The lower rear of a welding machine's cabinet needs a removable, dust-tight panel for a main switch (8 mm shaft, M4 screws on a 48 mm square), three 22 mm operators, two M20 glands, a 22 mm square connector with M3 screws 30 mm apart, and two riveted data plates, 240 × 168 and 140 × 136 mm. Heights count from the sill and depths from the housing's rear edge: the side walls are 576 mm apart, with M6 threads 27 mm deep at heights 40 and 240; the cabinet's front lies 57 mm deep, with a 6 mm foam gasket round its 536 × 248 mm opening, which starts at height 18; five M5 standoffs at 120 mm pitch project 4 mm from it at height 281, behind a locked door that starts at 270; and the 4 mm sill has five 36 × 5 mm slots at the same pitch, from 51 mm deep. Sixty are needed a year.

Even pressure on the gasket is the main task. The panel is 2 mm DC01, laser-cut and folded at both sides. Five tabs, 30 mm wide and 6 mm long, hook into the sill and hold the lower edge. Five M5 screws draw the upper edge onto the standoffs, which stop it 4 mm from the cabinet, so the foam is squeezed by a third. Those screws lie behind the locked door.

The side flanges are 40 mm deep and face the operator, so their screws can be reached. Their slots run front to back, which lets the panel seat before the sides are tightened. It is 572.8 mm wide, and washers fill the 1.6 mm left at each side. Switch and operators share a row 228 mm above the sill; the glands sit low in the corners, where the leads hang clear of the operators.

A metal panel with a mains switch must have an earth connection, and without a stud this one would have none. So an M6 stud, 10 mm long, is welded to its back 150 mm above the sill and 30 mm right of the middle, as the operator sees it. There it stands between the two data plates, clear of their rivets. It is kept free of paint.

The model, in CadQuery:

```python
"""Control panel: x from the middle, y up from the floor, 120 mm below the sill's top, z from the inner face toward the operator."""

import math

import cadquery as cq

HALF = 300
PLATE = 12
INNER = HALF - PLATE
SILL_Z = 120
SHEET = 2
PANEL_Y, PANEL_TOP, PANEL_FLANGE, PANEL_FLANGE_Z = 51, 408, 40, (124, 385)
PANEL_SCREWS, PANEL_GAP, PANEL_SLOT = [(27, 160), (27, 360)], 1.6, 10  # washers fill the gap at each screw; slots let the panel seat first
PANEL_HOLDS = [120 * k for k in range(-2, 3)]  # along both long edges: tabs below, screws above
PANEL_TAB = (30, 6)
PANEL_TOP_Z = 401
PANEL_EARTH, EARTH_STUD_D, EARTH_STUD_L = (30, 270), 6, 10  # M6 weld stud for the earth lead, kept free of paint
CONTROL_Z, SWITCH_X, OPERATOR_XS, OPERATOR_HOLE = 348, -110, (0, 85, 198), 22.3
SWITCH_PITCH = 48
SWITCH_HOLE = 10
SOCKET, SOCKET_PITCH, SOCKET_HOLE = (244, 330), 30, 22  # panel cut-out of a size 3A housing
GLAND_X, GLAND_Z, GLAND_HOLE = 250, 182, 20.4
RIVET_IN = 7
RIVET_HOLE = 3.1
WIRING_PLATE, WIRING_PLATE_AT = (240, 168), (-115, 227)
RATING_PLATE, RATING_PLATE_AT = (140, 136), (124, 211)
CLEAR = {3: 3.4, 4: 4.5, 5: 5.5, 6: 6.6, 8: 9, 10: 11, 12: 13.5, 14: 15.5, 16: 17.5}


def grid(across, along):
    return [(x * across / 2, y * along / 2) for x in (-1, 1) for y in (-1, 1)]


def shifted(points, by):
    return [(x + by[0], y + by[1]) for x, y in points]


PANEL_TOP_SCREWS = [(x, PANEL_TOP_Z) for x in PANEL_HOLDS]
WIRING_RIVETS, RATING_RIVETS = (grid(w - 2 * RIVET_IN, h - 2 * RIVET_IN) for w, h in (WIRING_PLATE, RATING_PLATE))
PANEL_RIVETS = shifted(WIRING_RIVETS, WIRING_PLATE_AT) + shifted(RATING_RIVETS, RATING_PLATE_AT)
SOCKET_SCREWS = shifted([(0, -SOCKET_PITCH / 2), (0, SOCKET_PITCH / 2)], SOCKET)


def flange(middle, outward, t, r, high):
    """Section of a flange that is folded up from a sheet on z = 0; middle is the point under its outer face."""
    bend = r + t
    c = math.sqrt(0.5)
    return (
        cq.Workplane(cq.Plane(origin=(*middle, 0), xDir=(*outward, 0), normal=(outward[1], -outward[0], 0)))
        .moveTo(-bend, 0)
        .threePointArc((-bend + bend * c, bend - bend * c), (0, bend))
        .lineTo(0, high)
        .lineTo(-t, high)
        .lineTo(-t, bend)
        .threePointArc((-bend + r * c, bend - r * c), (-bend, t))
        .close()
    )


low, high = PANEL_FLANGE_Z
panel = (
    cq.Workplane("XY", origin=(0, SILL_Z, 0))
    .box(2 * (INNER - PANEL_GAP - 2 * SHEET), PANEL_TOP - SILL_Z, SHEET, centered=(True, False, False))
)
tabs = (
    cq.Workplane("XY")
    .pushPoints([(x, SILL_Z - PANEL_TAB[1] / 2) for x in PANEL_HOLDS])
    .rect(*PANEL_TAB)
    .extrude(SHEET)
)
panel = panel.union(tabs)

for points, d in (
    ([(x, CONTROL_Z) for x in OPERATOR_XS], OPERATOR_HOLE),
    ([(-GLAND_X, GLAND_Z), (GLAND_X, GLAND_Z)], GLAND_HOLE),
    (PANEL_TOP_SCREWS, CLEAR[5]),
    ([(SWITCH_X, CONTROL_Z)], SWITCH_HOLE),
    (shifted(grid(SWITCH_PITCH, SWITCH_PITCH), (SWITCH_X, CONTROL_Z)), CLEAR[4]),
    (PANEL_RIVETS, RIVET_HOLE),
    (SOCKET_SCREWS, CLEAR[3]),
):
    panel = panel.cut(cq.Workplane("XY").pushPoints(points).circle(d / 2).extrude(SHEET))
panel = panel.cut(
    cq.Workplane("XY").center(*SOCKET).rect(SOCKET_HOLE, SOCKET_HOLE).extrude(SHEET).edges("|Z").fillet(1)
)

for way in (1, -1):
    section = flange((way * (INNER - PANEL_GAP), (low + high) / 2), (way, 0), SHEET, SHEET, PANEL_FLANGE)
    panel = panel.union(section.extrude((high - low) / 2, both=True))

slots = (
    cq.Workplane("YZ")
    .pushPoints([(z, PANEL_Y + SHEET - y) for y, z in PANEL_SCREWS])
    .slot2D(PANEL_SLOT, CLEAR[6], 90)
    .extrude(INNER, both=True)
)
panel = panel.cut(slots)

stud = cq.Workplane("XY").center(*PANEL_EARTH).circle(EARTH_STUD_D / 2).extrude(-EARTH_STUD_L)  # on the back
panel = panel.union(stud)

result = panel
```
